Four posts hold the electronics plate above the floor inside a crawler's hull; that makes 120 a year. Datum is the floor. Each post stands on an M5 stud that rises 9 mm from it. The plate's underside is 130 mm up, and an M5 screw reaches 7 mm below that. A 63.5 mm tube runs past, its centreline 42 mm to the side of the stud, and must not be touched. Plate and electronics weigh about 1.2 kg together. Reckon with jolts of 5 g from any side. The fitter works from above through a hatch and has to tighten the post on its stud with a spanner. The hull is dry inside, though the air may be damp.

Hexagon bar gives the fitter his spanner flats for nothing. I saw 10 mm bar of 6061 to 130 mm and tap both ends M5.

A 5 g jolt on 1.2 kg is 59 N, or 15 N a post. Taken as a free-standing post, that is 1.9 N m at the foot, and about 20 MPa at the corners of the threaded hexagon. Nothing thicker is called for. At its corners the bar is 11.5 mm wide, so in any rotation it stays more than 4 mm off the tube.

Each thread is 14 mm deep. The 9 mm stud and the 7 mm screw therefore never bottom, and the post's end faces seat hard on floor and plate. It is tumbled, and needs no coating in a closed hull.

CAD program (build123d, mm):

```python
"""Pillar."""

import math
from build123d import *

PITCH = {3: 0.5, 4: 0.7, 5: 0.8, 6: 1, 8: 1.25, 10: 1.5, 12: 1.75, 16: 2}
PILLAR_L = 130
PILLAR_AF = 10


def segments(points, closed=True):
    """A run of (start, end, middle of the arc or None). A third number on a point is a chamfer; with "R", a radius."""
    run = []
    for k, p in enumerate(points):
        here = Vector(p[0], p[1])
        if len(p) == 2:
            run.append((here, None))
            continue
        back, on = ((Vector(q[0], q[1]) - here).normalized() for q in (points[k - 1], points[(k + 1) % len(points)]))
        half = math.radians(back.get_angle(on)) / 2
        reach = p[2] / math.tan(half) if len(p) == 4 else p[2]
        middle = here + (back + on).normalized() * (p[2] / math.sin(half) - p[2]) if len(p) == 4 else None
        run += [(here + back * reach, None), (here + on * reach, middle)]
    pairs = zip(run, run[1:] + run[:1] * closed)
    return [(a, b, middle) for (a, _), (b, middle) in pairs if (b - a).length > 1e-6]


def outline(points, plane=Plane.XY):
    """The face inside such points."""
    edges = [Edge.make_three_point_arc(a, m, b) if m is not None else Edge.make_line(a, b) for a, b, m in segments(points)]
    face = Face(Wire(edges))
    return plane * (face if face.normal_at().Z > 0 else -face)


def half_section(points):
    """The same for a turned piece: radius and height."""
    return outline(points, Plane.XZ)


TAP_RUN = 5  # the drill goes on so far past a blind thread


def tapped(d, depth):
    """A blind thread from z = 0 downward, with the drilled hole under it."""
    core = round(d - PITCH[d] + 0.01, 1) / 2
    return half_section([(0, 0), (d / 2, 0), (d / 2, -depth), (core, -depth), (core, -depth - TAP_RUN), (0, -depth - TAP_RUN - 0.6 * core)])


PILLAR_TAP = 14

with BuildPart() as pillar:
    with BuildSketch():
        RegularPolygon(PILLAR_AF / 2, 6, major_radius=False)
    extrude(amount=PILLAR_L)
    for end in (Pos(0, 0, PILLAR_L), Rot(180, 0, 0)):
        revolve(end * tapped(5, PILLAR_TAP), Axis.Z, mode=Mode.SUBTRACT)

result = pillar.part
```
